Between the coil of a motor tooth and the steel at each end of its stack sits one of these. The same piece must serve both ends. Datum: the stack's end face, with x the radius from the motor's axis.

- Tooth: 6.1 mm wide from x 23.1 to 33.5; two 1.5 mm holes at x 35.1, y ±4.5.
- Neighbours: twelve teeth in a ring, 30° apart, each with the same piece, so this one has 15° to either side of y 0.
- Coil: 0.75 mm wire, wound under tension, up to 4.4 mm deep; 200 V motor, about 106 °C.
- Slot paper, 0.25 mm thick, stands 2.7 mm out of the stack along both flanks and must stay central.
- Two knurled pins, 1.0 mm and 8 mm long, at x 34.7, y ±3.6. The wire's ends wrap round them, and they reach through the board.
- Connection board, 1.6 mm thick, seated at 9.4 mm, with a 1.7 mm hole at x 34.7, y 0.
- The rotor's bore, radius 21.5 mm, stays free.
- 1.44 million a year.

It has to insulate, guide wire and hold pins in one small shape, so it is injection moulded. PBT with 30% glass, grade V0, is stiff enough for the wire's tension and stands the heat.

A saddle 4 mm high, with 1.1 mm edge radii, turns the wire round the tooth's end. Its flanks step out at 2.8 mm. The paper's 2.7 mm lap lies under that ledge, which keeps it central and makes a long path from wire to steel. The saddle is hollow from below, with 1.6 mm left on top, so that it doesn't sink.

Cheeks at both ends of the saddle rise to 9.4 mm. The inner one is 1.1 mm thick and ends at a radius of 22 mm, clear of the bore. The outer one is thicker, up to 2.4 mm, because it grips the pins over 3.5 mm. It is cut down to 7.2 mm round them to make room for the wraps.

The inner cheek narrows toward the rotor. With square ends it would reach y ±5.890 at x 22, and the tooth's share of the ring ends at 22 × tan 15° = 5.895 mm. That leaves 0.01 mm between neighbours, less than the pegs' play in their holes, so they could jam and keep the ring of teeth from closing. The cheek's ends therefore slant from y ±5.89 at x 23.1 to ±5.6 at x 22, which leaves 0.3 mm on each side. The pegs' play of 0.1 mm, in holes 9 mm apart, lets the cheek swing sideways by only about 0.15 mm.

Two pegs enter the stack. A third, 2.8 mm high, enters the board before the pins do.

CAD program (FreeCAD, mm):

```python
"""Insulator. The winding's saddle between two cheeks; it is pegged to the tooth's end at z = 0, and carries the terminal pins and the board."""

import math
import FreeCAD as App
import Part
from FreeCAD import Vector

DRAFT = 1
TEETH = 12
TOOTH_W = 6.1
SHOE_BACK = 23.1
YOKE_FACE = 33.5
LINER = 0.35
SLOT_GAP = 0.3
LEDGE = 2.8
SADDLE, SADDLE_R, CHEEK, CHEEK_T, WING_T, OUTER_CHEEK_T = 4, 1.1, 9.4, 1.1, 1.4, 2.4
CORE_PEG = (35.1, 4.5)
CORE_PEG_D = 1.4
CORE_PEG_L = 2.5
BOARD_PEG_D, BOARD_PEG_L = 1.6, 2.8  # these enter the board before the terminal pins do
TERMINAL = (34.7, 3.6)
TERMINAL_D = 1
TERMINAL_L = 8
TERMINAL_AT = 3.7
SHELF = 7.2
TOOTH_ANGLE = 360 / TEETH
X, Z = Vector(1, 0, 0), Vector(0, 0, 1)


def tan(angle):
    return math.tan(math.radians(angle))


def outline(points):
    """A closed polygon."""
    return Part.makePolygon(points + points[:1])


def inset(points, distance):
    """The corners of a convex, anticlockwise polygon in XY, with its sides moved inward."""
    moved = []
    for before, at, after in zip(points[-1:] + points[:-1], points, points[1:] + points[:1]):
        inward = Z.cross((at - before).normalize()) + Z.cross((after - at).normalize())
        moved.append(at + inward * (2 * distance / inward.dot(inward)))
    return moved


def drafted(points, height):
    """A prism that narrows by DRAFT away from its polygon; a negative height goes down."""
    end = [p + Z * height for p in inset(points, abs(height) * tan(DRAFT))]
    return Part.makeLoft([outline(points), outline(end)], True, True)


def rounded_rectangle(center, length, width, radius):
    x, y = length / 2 - radius, width / 2 - radius
    arcs = [Part.makeCircle(radius, center + Vector(cx, cy, 0), Z, start, start + 90)
            for cx, cy, start in [(x, y, 0), (-x, y, 90), (-x, -y, 180), (x, -y, 270)]]
    edges = []
    for arc, following in zip(arcs, arcs[1:] + arcs[:1]):
        edges += [arc, Part.makeLine(arc.Vertexes[-1].Point, following.Vertexes[0].Point)]
    return Part.Wire(edges)


def peg(d, length):
    """A moulded pin on z = 0, with its lead-in."""
    shank = Part.makeCone(d / 2, d / 2 - 0.02, length - 0.6)
    return shank.fuse(Part.makeCone(d / 2 - 0.02, d / 2 - 0.3, 0.6, Vector(0, 0, length - 0.6)))


CORE_PEGS = [(CORE_PEG[0], side * CORE_PEG[1]) for side in (-1, 1)]
TOOTH_TERMINALS = [(TERMINAL[0], side * TERMINAL[1]) for side in (-1, 1)]


def slot_side(x):
    """Half the width that a tooth's winding may take, x from the axis."""
    return x * tan(TOOTH_ANGLE / 2) - SLOT_GAP


def both_sides(half):
    return [Vector(x, -y, LEDGE) for x, y in half] + [Vector(x, y, LEDGE) for x, y in half[::-1]]


COIL_OUT = YOKE_FACE - LINER
COIL_SIDE = TOOTH_W / 2 + LINER
INNER_LEG, OUTER_LEG = slot_side(SHOE_BACK), slot_side(COIL_OUT)

# the inner cheek's ends slant with the slot, clear of the next tooth's cheek
cheeks = [both_sides([(SHOE_BACK - CHEEK_T, slot_side(SHOE_BACK - CHEEK_T)), (SHOE_BACK, INNER_LEG)]),
          both_sides([(YOKE_FACE, OUTER_LEG), (YOKE_FACE + WING_T, OUTER_LEG), (YOKE_FACE + OUTER_CHEEK_T, TOOTH_W)])]

side = TOOTH_W / 2
saddle = [(side - 0.05, 0), (side, LEDGE), (COIL_SIDE - 0.02, LEDGE), (COIL_SIDE - 0.04, SADDLE)]
section = [Vector(SHOE_BACK - CHEEK_T / 2, y, z) for y, z in saddle + [(-y, z) for y, z in saddle[::-1]]]
insulator = Part.Face(outline(section)).extrude(X * (YOKE_FACE - SHOE_BACK + CHEEK_T))
shoulders = [e for e in insulator.Edges
             if abs(e.CenterOfMass.z - SADDLE) < 1e-4 and abs(e.CenterOfMass.y) > side]
insulator = insulator.makeFillet(SADDLE_R, shoulders)

for cheek in cheeks:
    insulator = insulator.fuse(drafted(cheek, CHEEK - LEDGE))
    insulator = insulator.fuse(drafted(cheek, -LEDGE))
insulator = insulator.removeSplitter()

pocket_l, pocket_w, pocket_r, pocket_h = YOKE_FACE - SHOE_BACK - 1, TOOTH_W - 3, 0.8, SADDLE - 1.6
pocket_at = Vector((SHOE_BACK + YOKE_FACE) / 2, 0, 0)
narrowing = pocket_h * tan(2 * DRAFT)
pocket = Part.makeLoft([
    rounded_rectangle(pocket_at, pocket_l, pocket_w, pocket_r),
    rounded_rectangle(pocket_at + Z * pocket_h, pocket_l - 2 * narrowing, pocket_w - 2 * narrowing, pocket_r - narrowing),
], True, True)
insulator = insulator.cut(pocket)

rise = CHEEK - SHELF
top, bottom = 4.2 / 2, 4.2 / 2 - 2 * rise / tan(85)
for x, y in TOOTH_TERMINALS:  # room for the wire's wraps
    room = outline([Vector(COIL_OUT, y - bottom, SHELF), Vector(COIL_OUT, y + bottom, SHELF),
                    Vector(COIL_OUT, y + top, CHEEK + rise), Vector(COIL_OUT, y - top, CHEEK + rise)])
    insulator = insulator.cut(Part.Face(room).extrude(X * (2 * OUTER_CHEEK_T)))
for x, y in TOOTH_TERMINALS:
    insulator = insulator.cut(Part.makeCylinder(TERMINAL_D / 2, TERMINAL_L, Vector(x, y, TERMINAL_AT)))

insulator = insulator.fuse(peg(BOARD_PEG_D, BOARD_PEG_L).translated(Vector(TERMINAL[0], 0, CHEEK)))
for x, y in CORE_PEGS:
    core_peg = peg(CORE_PEG_D, CORE_PEG_L).rotated(Vector(0, 0, 0), X, 180)
    insulator = insulator.fuse(core_peg.translated(Vector(x, y, 0)))

result = insulator.removeSplitter()
Part.show(result)
```
